This part locks a small dovetail slide by pressing its brass gib. It works in an M5 thread that enters the slide table's side face and runs 6.5 mm to the slot. The gib has a 3.2 mm dimple whose bottom lies 7.66 mm behind that face. A steel pin, 3 mm in diameter and 18 mm long, serves as the finger lever, and a quarter turn must free the slide. A fixed flange passes 14.25 mm below the screw's axis, so the lever must turn inside that radius. Ten are needed a year.

With the M5 pitch of 0.8 mm, a quarter turn backs the tip off by 0.2 mm, enough to free the gib. The tip is a plain dog, 3 mm in diameter and 2 mm long, which enters the dimple and keeps the thread away from the brass.

The shank is 10 mm long, so when tight the hub stands 2.3 mm off the table and never bottoms first. The hub is 9 mm in diameter and 6 mm long. A 2.98 mm hole across it holds the lever by a press fit. With one end flush in the hub, the 18 mm pin reaches 13.5 mm from the axis and clears the flange by 0.7 mm.

Stainless 303 turns and threads cleanly and outlasts the aluminium it works in. The cross hole is reamed in a jig.

The part in FreeCAD (millimetres):

```python
"""Clamp screw."""

import FreeCAD as App
import Part
from FreeCAD import Vector

TIGHT = -0.02
EDGE = 0.5
CLAMP_HUB_D = 9
CLAMP_HUB_L = 6
LEVER_D = 3
CLAMP_D = 5
CLAMP_SHANK = 10
CLAMP_TIP = 1
CLAMP_DOG = (3, 2)

dog_d, dog_l = CLAMP_DOG
top = CLAMP_SHANK + CLAMP_HUB_L

# Half section: radius, height
profile = [
    (0, 0),
    (dog_d / 2, 0),
    (dog_d / 2, dog_l),
    (CLAMP_D / 2, dog_l + CLAMP_TIP),  # M5
    (CLAMP_D / 2, CLAMP_SHANK),
    (CLAMP_HUB_D / 2 - EDGE, CLAMP_SHANK),
    (CLAMP_HUB_D / 2, CLAMP_SHANK + EDGE),
    (CLAMP_HUB_D / 2, top - EDGE),
    (CLAMP_HUB_D / 2 - EDGE, top),
    (0, top),
    (0, 0),
]
section = Part.Face(Part.makePolygon([Vector(0, r, z) for r, z in profile]))
screw = section.revolve(Vector(0, 0, 0), Vector(0, 0, 1), 360)

# Lever hole, right through the hub
lever_hole = Part.makeCylinder(
    (LEVER_D + TIGHT) / 2,
    2 * CLAMP_HUB_D,
    Vector(-CLAMP_HUB_D, 0, CLAMP_SHANK + CLAMP_HUB_L / 2),
    Vector(1, 0, 0),
)

result = screw.cut(lever_hole)
Part.show(result)
```
